This upright holds a geared servo motor in line with a machine spindle. Measured from the spindle's axis, it rises from a steel foot plate, 260 mm wide, whose top is 85 mm below. Two 10 mm side ribs, 170 mm high and 200 mm apart over their outer faces, back it on the motor's side. The motor's adapter has a spigot 99.96 mm in diameter and 8 mm long, and a 15 mm flange with four 9 mm holes on a 170 mm circle, at 45 degrees to the vertical. Motor, reducer and adapter weigh 28 kg, centred 160 mm out from the upright; the motor can give up to 500 N m through its reducer. Twenty a year are wanted, for indoor use.

Position matters more than strength here. The hanging weight gives 275 N × 0.16 m = 44 N m, which a 200 × 20 mm section takes at 3 MPa even without the ribs.

The plate is 20 mm S235, laser-cut to 200 mm wide, so that its edges meet the ribs' outer faces, and 205 mm high. The top corners are cut off at 30 mm. It is welded to foot and ribs first; only then is the 100 mm bore cut, because welding would pull a finished bore out of line. The bore has a 0.6 mm × 45° chamfer on the motor's side (z = 0 in the model), where the spigot enters. A sharp edge there can catch the spigot or ride on the corner at its root: a turning tool's usual 0.4 mm radius in that corner would hold the flange nearly 0.3 mm off the plate.

Four M8 threads go right through. A 30 mm screw through the 15 mm flange leaves 15 mm in the steel. At peak torque each screw's share is 500 / (4 × 0.085) = 1.5 kN, which friction under the clamped flange has to carry.

The model, in FreeCAD:

```python
"""Stand upright."""

import math
import FreeCAD as App
import Part
from FreeCAD import Vector


def polar(radius, angle):
    return radius * math.cos(math.radians(angle)), radius * math.sin(math.radians(angle))


def circle(d, count, start=45):
    return [polar(d / 2, start + 360 * k / count) for k in range(count)]


LEAD_IN = 0.6  # chamfer of turned edges and bored mouths
SHIM = 3
FIRST_Z = 545
SHELF_TOP = 445
STAND_T = 20
STAND_W = 200
STAND_TOP = 120
STAND_FOOT = (135, 260, 12)
STAND_Z = SHELF_TOP + SHIM
ADAPTER_PILOT = 100
ADAPTER_SCREWS = circle(170, 4)


def outline(points):
    return Part.Face(Part.makePolygon([Vector(x, y, 0) for x, y in [*points, points[0]]]))


def holes(d, points, depth):
    """Holes through a plate of that depth which lies on z = 0."""
    return [Part.makeCylinder(d / 2, depth, Vector(x, y, 0)) for x, y in points]


low, half = STAND_Z + STAND_FOOT[2] - FIRST_Z, STAND_W / 2
upright = outline([(-half, low), (half, low), (half, STAND_TOP - 30), (half - 30, STAND_TOP), (30 - half, STAND_TOP), (-half, STAND_TOP - 30)]).extrude(Vector(0, 0, STAND_T))
for hole in holes(ADAPTER_PILOT, [(0, 0)], STAND_T):
    upright = upright.cut(hole)
upright = upright.cut(Part.makeCone(ADAPTER_PILOT / 2 + LEAD_IN, ADAPTER_PILOT / 2, LEAD_IN))  # the spigot enters at z = 0
for hole in holes(8, ADAPTER_SCREWS, STAND_T):
    upright = upright.cut(hole)

result = upright.removeSplitter()
Part.show(result)
```
